- Holds a plasma gun's three lines beside a rising axis: air tube 8 mm, high-voltage lead 6 mm, earth wire 4 mm. They run vertically and must go in without being unplugged.
- Datum: the axis profile's front edge; x back along its side wall, y out from the wall.
- Fixing: M3 threads in the wall at x 19.5 and 29.5.
- Passing by: a carriage at x 35 to 50, standing 3.5 mm out, and its plate at x 50 to 58, 4.5 mm out.
- Below the guide a sensor flag with its screw heads sweeps out to y 11.5. Keep every line 10 mm from it.
- Pull on the lines: 30 N in all.
- 200 a year.

The flag sets the distance: 11.5 + 10 + half of the 8 mm tube is 25.5, so all three lines sit at y 27. They lie in a row at x 40.5, 51.5 and 60.

Each hole is 0.4 mm under its line and opens to the edge through a mouth three quarters of the line's width. The line snaps in and is gripped. That needs a springy, slippery plastic, so I use 8 mm acetal, laser-cut, which needs no mould at this volume.

The foot is 16 mm deep and takes two M3 screws through its edge. Behind it the underside steps out to y 6, which clears the carriage by 2.5 mm, and then slopes away past the plate. The neck there is 10 x 8 mm. If all 30 N pulled on the outermost line, it would bend at about 7.5 MPa, far below what acetal stands.

The model, in CadQuery:

```python
"""Hose guide."""

import cadquery as cq

CLEARANCE = {2: 2.2, 2.5: 2.7, 3: 3.4, 4: 4.5, 5: 5.5, 6: 6.6, 8: 9}

CABLE_D = {"sensors": 4.5, "encoder": 5.5, "power": 6, "air": 8, "high voltage": 6, "earth": 4}
COMB_T = 8
COMB_GRIP = 0.4
COMB_MOUTH = 0.75


def cable_d(name):
    return CABLE_D[name[2:]]


HOSE_GUIDE_FOOT = 16
HOSE_GUIDE_SCREWS = (19.5, 29.5)
HOSE_REACH = 27
HOSE_GUIDE_RIM = 33
HOSE_LINES = {"Z air": (40.5, HOSE_REACH), "Z high voltage": (51.5, HOSE_REACH), "Z earth": (60, HOSE_REACH)}
HOSE_GUIDE_OUTLINE = [
    (15, 0), (33.5, 0), (33.5, 6), (44, 6), (66, 21), (66, HOSE_GUIDE_RIM),
    (33.5, HOSE_GUIDE_RIM), (33.5, HOSE_GUIDE_FOOT), (15, HOSE_GUIDE_FOOT),
]

part = cq.Workplane("XY").polyline(HOSE_GUIDE_OUTLINE).close().extrude(COMB_T)

# A mouth to each line, open at the rim
for name, (x, y) in HOSE_LINES.items():
    mouth = (
        cq.Workplane("XY")
        .center(x, (y + HOSE_GUIDE_RIM) / 2)
        .rect(COMB_MOUTH * cable_d(name), HOSE_GUIDE_RIM - y)
        .extrude(COMB_T)
    )
    part = part.cut(mouth)

# Rounded corners along the rim and at the end of the foot
part = part.faces(">Y").edges("|Z").fillet(1)
part = part.faces("<X").edges(">Y").fillet(1)

# Seats that grip the lines
for name, (x, y) in HOSE_LINES.items():
    seat = cq.Workplane("XY").center(x, y).circle((cable_d(name) - COMB_GRIP) / 2).extrude(COMB_T)
    part = part.cut(seat)

# Screw holes through the foot
screws = (
    cq.Workplane("XZ")
    .pushPoints([(x, COMB_T / 2) for x in HOSE_GUIDE_SCREWS])
    .circle(CLEARANCE[3] / 2)
    .extrude(-HOSE_GUIDE_FOOT)
)

result = part.cut(screws)
```
